Inside a 400 A tap-off box, one conductor must join the trunking's earth contacts, the steel housing and the outgoing earth core. Positions are to the left of the box's centre line and above its underside.

- Four earth contacts reach it from behind, through windows in the back. Their M8 bolts are 245.5 mm left, at 125.5, 169.5, 215.5 and 259.5 mm height.
- Housing: M5 studs in bare steel at 245.5 left / 98 high, 245.5 / 287 and 115 / 98.
- Outgoing core: 120 mm² copper, on a pressed-in M10 stud at 90 left / 98 high.
- Beside the contacts there is room only from 232 to 259 mm left, between breaker plate and plug housing.
- At 128 mm left a plastic shield crosses, 7.8 mm in front of the back's inner face.
- It carries current only in a fault, up to 30 kA peak.
- 2,000 a year.

Contacts, housing and cable stud lie along an L, so the bar is cut as an L in one piece. A bolted corner would be one more joint to loosen in the earth path.

- **Section:** 25 x 6 mm of ETP copper, 150 mm² against the core's 120 mm². The 25 mm leaves 1 mm on either side in the 27 mm gap, and 6 mm passes under the shield with 1.8 mm to spare. Beside the M8 holes 96 mm² remains, over a few millimetres only.
- **Bonding:** the bar lies flat on the bare back. Three studs press it there, two of them beyond the windows at the ends of the upright limb, so the housing needs no separate earth lead.
- **Holes:** 9 mm for the M8 bolts and 6 mm for the M5 studs, each with 1 mm of play, so that all fit together. The 10 mm hole for the pressed stud is drilled, because the stud's grip depends on its size.

The outline is laser cut with 3 mm corners. The bar is tumbled and then tinned, so that its joints stay bright.

The part in build123d (millimetres):

```python
"""Earth bar. Lies on bare metal of the back. The earth jaws are bolted straight on to it, through two windows."""

from build123d import *

STUD = 5  # flush clinch studs in the back: M5 needs a sheet of 1.0, and the powder coat seals their heads
KNOB_Z = 241
PITCH = 45
BAR_T = 6
POLES = [KNOB_Z + k * PITCH for k in (-2, -1, 0, 1)]  # N, L1, L2, L3
LINK_RISE = 26
PLUG_X, PLUG_Z = -298, sum(POLES) / 4 - LINK_RISE
EARTH_X = PLUG_X + 52.5
EARTH_Z = 98
EARTH_W = 25
EARTH_SPAN = 44
EARTHS = [(EARTH_X, PLUG_Z + s * PITCH) for s in (-1, 1)]
EARTH_BOLTS = [(x, z + s * EARTH_SPAN / 2) for x, z in EARTHS for s in (-1, 1)]
EARTH_STUD, CASE_STUDS = (-90, EARTH_Z), [(EARTH_X, 2 * PLUG_Z - EARTH_Z), (EARTH_X, EARTH_Z), (-115, EARTH_Z)]


def holes(plane, d, places, reach=12):
    with BuildSketch(plane) as circles:
        with Locations(places):
            Circle(d / 2)
    extrude(circles.sketch, reach, both=True, mode=Mode.SUBTRACT)


with BuildPart() as bar:
    with BuildSketch() as outline:
        with Locations((EARTH_X - EARTH_W / 2, EARTH_Z - EARTH_W / 2)):
            Rectangle(EARTH_W, CASE_STUDS[0][1] - EARTH_Z + EARTH_W, align=Align.MIN)
            Rectangle(EARTH_STUD[0] - EARTH_X + EARTH_W, EARTH_W, align=Align.MIN)
        fillet(outline.vertices(), 3)
    extrude(amount=BAR_T)
    holes(Plane.XY, 9, EARTH_BOLTS)
    holes(Plane.XY, STUD + 1, CASE_STUDS)
    holes(Plane.XY, 10, [EARTH_STUD])

result = bar.part
```
